Make a fixing that holds down the padded top of a treatment couch and props it inside the frame's rails. The rail offers a vertical inner face, 40 mm high; the underside of the top lies level with the rail's upper edge. An M6 bolt with a 12 mm washer comes up from below, its axis 22 mm inward from that face. A patient who sits down heavily may put 750 N on the fixing's inner edge. Ten are used per couch, or 2,000 a year, in dry rooms.

One leg has to lie against the rail and one under the top, so a stock angle already has the shape. I take 40 x 40 x 5 mm in S235. Its upright leg covers the rail's full height for welding, and its level leg props the top 40 mm inward.

The length of 60 mm comes from the sitting load. At the root of the level leg, 750 N × 35 mm on a 60 by 5 mm section gives 105 MPa, less than half of the yield stress.

A 6.6 mm hole sits 22 mm from the rail's face. The washer then clears the upright leg by 11 mm, so a key reaches the bolt from below.

At 2,000 a year, sawing and one drilled hole need no special tool.

CAD program (FreeCAD, mm):

```python
"""Lug, drawn upside down: Z points down from the underside of the couch's top, and Y inward from the rail's face."""

import FreeCAD as App
import Part
from FreeCAD import Vector

PZ = Vector(0, 0, 1)
CLEAR = {3: 3.4, 4: 4.5, 5: 5.5, 6: 6.6, 8: 9}  # clearance holes
PAD_BOLT_Y = 188
TUBE = 40
RAIL_Y = 230
CROSS_L = 2 * RAIL_Y - TUBE
LUG, LUG_T, LUG_L = 40, 5, 60  # the lugs hold the padded top down, and prop it


def holes(shape, d, depth, along, *spots):
    """Holes that start at the spots and go along a direction."""
    return shape.cut([Part.makeCylinder(d / 2, depth, spot, along) for spot in spots])


def angle_section(x, w, h, wall):
    points = [(0, 0), (w, 0), (w, wall), (wall, wall), (wall, h), (0, h), (0, 0)]
    return Part.Face(Part.makePolygon([Vector(x, y, z) for y, z in points]))


def make_lug():
    p = angle_section(-LUG_L / 2, LUG, LUG, LUG_T).extrude(Vector(LUG_L, 0, 0))
    return holes(p, CLEAR[6], LUG_T, PZ, Vector(0, CROSS_L / 2 - PAD_BOLT_Y, 0))


result = make_lug()
Part.show(result)
```
